- A fork that joins a robot's forearm to the motor that rolls its gripper.
- Datum: the pitch axis along Y, on the forearm's middle plane; X points to the gripper.
- Forearm: two 25 mm discs face outward at y = ±27. Each takes M2.5 screws on a 15 mm circle, at the top, bottom and rear, and has a centre screw to reach. The fork slides on along X; the disc at y = 27 floats 0.35 mm either way along Y.
- The forearm's end sweeps a 19 mm radius between the discs.
- Roll motor: axis along X at y = -4. Its case, 18.5 mm deep, enters from the front and spans y = -11.5 to 17.5 and z = ±6.75. M2 lug screws at y = -14.5 and 20.5. A lead leaves the case at y = -11.5.
- Two bolts ahead, 10 mm from the roll axis, need a straight 2.5 mm key from behind; the gripper may be rolled to suit.
- A 9 mm cable bundle is tied on.
- Loads: 1.32 N m in pitch, 0.31 in roll.
- 2,000 a year.

Two side faces and an end wall make a U, so I cut it flat from 3 mm 5052-H32 and bend it twice, with an inner radius of 3 mm. The lug hole at y = 20.5 ends 2.3 mm from the start of a bend, which would pull it out of round, so it is drilled after bending.

The end wall's front face stands 48 mm from the pitch axis. The motor's back is then at 29.5 mm, which leaves 10 mm to the sweeping forearm for lead and nuts.

The legs are 25 mm wide, like the discs, and plain inside so that they slide on. They stand 54 mm apart, as the discs' faces do, and the floating disc takes up 0.35 mm of error in the bends. An 8 mm hole reaches each centre screw. A window in each leg leaves rails of 4.25 mm, round which the cable tie goes. At stall on one leg they see 1,320 / 223 mm³ = 6 MPa from the leg's bending as a whole. Each rail also bends by itself along the 30.5 mm window: with the load as near as the end wall, 1,320 / 48 = 27.5 N, half on each rail, adds 13.75 × 15.25 / 9.03 mm³ = 23 MPa. The sum of 29 MPa is far below the sheet's yield of about 160 MPa.

The end wall's window passes the case with 0.25 mm of play and has a notch for the lead. Two more notches, 3.2 mm wide, run up and down from it. With the gripper rolled 30 degrees either way, a bolt lies behind one of them and the key goes straight in. They leave 2.2 mm to the wall's edges.

CAD program (OpenSCAD, mm):

```openscad
// Wrist bracket.

$fn = 96;
EPS = 0.01;

// clearance holes, ISO 273 medium
CLEAR_2 = 2.4;
CLEAR_2_5 = 2.9;
PLATE = 3;
WINDOW_PLAY = 0.25;
LUG_T = 2.5;
SERVO_COLLAR = 11.5;
NOTCH_W = 4.5;
SMALL_L = 29;
SMALL_W = 13.5;
SMALL_NOSE = 7.5;
SMALL_LUG_PITCH = 35;
SMALL_MID = SMALL_L / 2 - SMALL_NOSE;
SMALL_HOLES = [for (i = [-1, 1]) [SMALL_MID + i * SMALL_LUG_PITCH / 2, 0]];
SMALL_NOTCH_L = 1.8;
HORN_L = 8;
HORN_SCREW_R = 7.5;
ACCESS_D = 8;
CHEEK_Y = 10;
LUG_Y = CHEEK_Y - LUG_T;
HORN_Y = LUG_Y + SERVO_COLLAR + HORN_L;
LINK_W = 25;
LINK_WINDOW_W = 16.5;
LINK_WINDOW_R = 5;
WRIST_L = 48;
WRIST_WINDOW = [8, 38.5];
ROLL_Y = -4;
WRIST_BEND_R = PLATE;  // the least that the sheet bears
// rolled so far, each hub bolt lies behind a notch of the wrist's window that passes a straight 2.5 mm key
KEY_ROLL = 30;
KEY_NOTCH_W = 3.2;
HUB_BOLT_R = 10;

function polar(r, angle) = [r * cos(angle), r * sin(angle)];

function horn_screws(angles) = [for (a = angles) polar(HORN_SCREW_R, a)];

END_HOLES = horn_screws([90, 180, 270]);

module rounded_rectangle(length, width, r) {
    offset(r = r)
        square([length - 2 * r, width - 2 * r], center = true);
}

// A slot of width d between two arc centres.
module slot(a, b, d) {
    hull()
        for (p = [a, b])
            translate(p) circle(d = d);
}

// Passes a small servo's case, with a notch for its lead; the lug hole at that end opens into the notch.
module small_window(play, hole_d) {
    translate([SMALL_MID, 0])
        rounded_rectangle(SMALL_L + 2 * play, SMALL_W + 2 * play, 0.5);
    translate([-SMALL_NOSE, 0])
        rounded_rectangle(2 * SMALL_NOTCH_L, NOTCH_W, 0.3);
    slot([-SMALL_NOSE, 0], SMALL_HOLES[0], hole_d);
}

// The roll servo's window, with the two notches through which the hub bolts are driven.
module wrist_window() {
    bolt = polar(HUB_BOLT_R, KEY_ROLL);
    height = bolt[0];
    across = bolt[1];
    small_window(WINDOW_PLAY, CLEAR_2);
    slot([across, -height], [across, height], KEY_NOTCH_W);
}

// A cheek of the wrist bracket, from its round end to the given length.
module wrist_cheek(length) {
    difference() {
        union() {
            circle(d = LINK_W);
            translate([0, -LINK_W / 2]) square([length, LINK_W]);
        }
        translate([(WRIST_WINDOW[0] + WRIST_WINDOW[1]) / 2, 0])
            rounded_rectangle(WRIST_WINDOW[1] - WRIST_WINDOW[0], LINK_WINDOW_W, LINK_WINDOW_R);
        circle(d = ACCESS_D);
        for (p = END_HOLES)
            translate(p) circle(d = CLEAR_2_5);
    }
}

// The bent sheet, seen along the bends.
module sheet() {
    difference() {
        rounded_rectangle(2 * WRIST_L, 2 * (HORN_Y + PLATE), WRIST_BEND_R + PLATE);
        rounded_rectangle(2 * (WRIST_L - PLATE), 2 * HORN_Y, WRIST_BEND_R);
    }
}

module bracket() {
    difference() {
        intersection() {
            linear_extrude(LINK_W + 2 * EPS, center = true)
                sheet();
            rotate([90, 0, 0])
                linear_extrude(2 * (HORN_Y + PLATE + EPS), center = true)
                    wrist_cheek(WRIST_L + EPS);
        }
        translate([WRIST_L - PLATE - EPS, ROLL_Y, 0])
            rotate([90, 0, 90])
                linear_extrude(PLATE + 2 * EPS) {
                    wrist_window();
                    translate(SMALL_HOLES[1]) circle(d = CLEAR_2);
                }
    }
}

bracket();
```
